- Drives the output wheel of a wing servo: the most heavily loaded pinion in the train.
- Datum: pin axis, z = 0 at the lower running face, millimetres.
- Pin 1.19 in diameter, hardened, fixed; upper running face at z = 3.95.
- Output wheel: 28 teeth, module 0.3, 20 degrees, shifted in 0.35 modules, 5.7 away, teeth from z = 0.2 to 2.4.
- The wheel that turns it occupies z = 2.8 to 3.8 and goes on from above. Its bore is 3.00, with ten inward keys to 2.65 that fit the gaps of module 0.3 teeth.
- The lower end stands in a well 4.2 wide.
- At stall it carries 0.21 N m; about 240 rpm at full speed, greased.
- 10,000 a year are needed.

At a pitch radius of 1.5 mm, 0.21 N m is at most 140 N on the teeth, less what friction on the pin takes. That calls for case-hardened 16MnCr5 and for teeth that run true to the bore. I turn the pinion from bar, ream it to 1.2 mm and hob it on that bore.

The 5.7 mm centre distance gives 10 teeth. They are shifted out by 0.35 modules to thicken their roots, which leaves 0.63 mm of wall over the bore. The tips are 3.78 mm across and clear the well by 0.2 mm a side.

Full teeth run from z = 0.15 to 2.8 mm, past both ends of the output wheel. Above them the same teeth are ground to 3.01 mm for 1.1 mm. This stub centres the driving wheel with a 0.01 mm press, and its gaps take the keys. The lower end is a plain 0.1 mm land of 2.36 mm, so no tooth edge rubs on the running face. The length of 3.85 mm leaves 0.1 mm of end play.

The part in CadQuery (millimetres):

```python
"""Fourth pinion, drawn upside down: z = 0 is the stub's free end, the upper one in the servo.

With the end play shared equally, a height z here is 3.9 - z from the brief's datum.
"""

import cadquery as cq
from math import atan, cos, hypot, pi, radians, sin, sqrt, tan

FOOT_H = 6.4
CUP_H = 12.6
MIDDLE_H = 9
Z_CUP = FOOT_H
Z_MIDDLE = Z_CUP + CUP_H
Z_COVER = Z_MIDDLE + MIDDLE_H
PRESSURE_ANGLE, ROOT_FILLET, TOPPED = 20, 0.3, 0.95  # fillet and addendum in modules
MODULE, TEETH, SHIFT = 0.3, 10, 0.35

tip_d = MODULE * (TEETH + 2 * TOPPED + 2 * SHIFT)
root_d = MODULE * (TEETH - 2.5 + 2 * SHIFT)

END_PLAY = 0.05
PRESS = 0.01
PIN_C_BORE = 1.2
PIN_END = 0.1
WHEEL_4_T = 1
STUB_PROUD = 0.1
STUB_LENGTH, STUB_SEAT = WHEEL_4_T + STUB_PROUD, 3  # the seat is the bore's diameter on the stub
LAND_H, LAND_IN = 0.1, 0.1  # a plain land inside the root circle keeps a pinion's teeth off the face that it runs on
Z_GEAR_4 = Z_COVER + END_PLAY  # it reaches down over the output wheel's whole width
Z_OUTPUT_WHEEL = Z_COVER + 0.2
OUTPUT_WHEEL_T = 2.2
UNDER_WHEEL_4 = 0.4
Z_WHEEL_4 = Z_OUTPUT_WHEEL + OUTPUT_WHEEL_T + UNDER_WHEEL_4
PINION_4_L = Z_WHEEL_4 + STUB_LENGTH - Z_GEAR_4


def polar(r, angle):
    return r * cos(angle), r * sin(angle)


def toothed(height):
    """The spur gear's teeth, with a tooth on +x."""
    # each flank is two arcs that keep within 0.001 of the involute
    alpha, pitch = radians(PRESSURE_ANGLE), MODULE * TEETH / 2
    base, root, top = pitch * cos(alpha), root_d / 2, tip_d / 2
    thickness = MODULE * (pi / 2 + 2 * SHIFT * tan(alpha))
    last = sqrt((top / base) ** 2 - 1)
    rolls = [last * k / 4 for k in range(5)]
    flank = [(base * hypot(1, roll), thickness / (2 * pitch) + tan(alpha) - alpha - roll + atan(roll)) for roll in rolls]
    foot, step = flank[0][1], 2 * pi / TEETH

    outline = cq.Workplane("XY").moveTo(*polar(root, -foot))
    for k in range(TEETH):
        middle = k * step
        up = [polar(r, middle - half) for r, half in flank]
        down = [polar(r, middle + half) for r, half in reversed(flank)]
        outline = (
            outline.lineTo(*up[0])
            .threePointArc(up[1], up[2])
            .threePointArc(up[3], up[4])
            .threePointArc(polar(top, middle), down[0])
            .threePointArc(down[1], down[2])
            .threePointArc(down[3], down[4])
            .lineTo(*polar(root, middle + foot))
            .threePointArc(polar(root, middle + step / 2), polar(root, middle + step - foot))
        )
    return (
        outline.close()
        .extrude(height)
        .edges("|Z")
        .filter(lambda e: hypot(e.Center().x, e.Center().y) < root + 0.001)
        .fillet(ROOT_FILLET * MODULE)
    )


length = PINION_4_L
r, out = (STUB_SEAT + PRESS) / 2, tip_d
bore_r = PIN_C_BORE / 2

# the teeth are turned away around the stub
around_stub = (
    cq.Workplane("XZ")
    .polyline([(r - PIN_END, 0), (out, 0), (out, STUB_LENGTH), (r, STUB_LENGTH), (r, PIN_END)])
    .close()
    .revolve(360, (0, 0), (0, 1))
)

# the pin's bore, with a 90 degree lead-in at each end
bore = (
    cq.Workplane("XZ")
    .polyline([
        (0, 0),
        (bore_r + PIN_END, 0),
        (bore_r, PIN_END),
        (bore_r, length - PIN_END),
        (bore_r + PIN_END, length),
        (0, length),
    ])
    .close()
    .revolve(360, (0, 0), (0, 1))
)

result = (
    toothed(length - LAND_H)
    .union(cq.Workplane("XY").circle((root_d - LAND_IN) / 2).extrude(length))
    .cut(around_stub)
    .cut(bore)
)
```
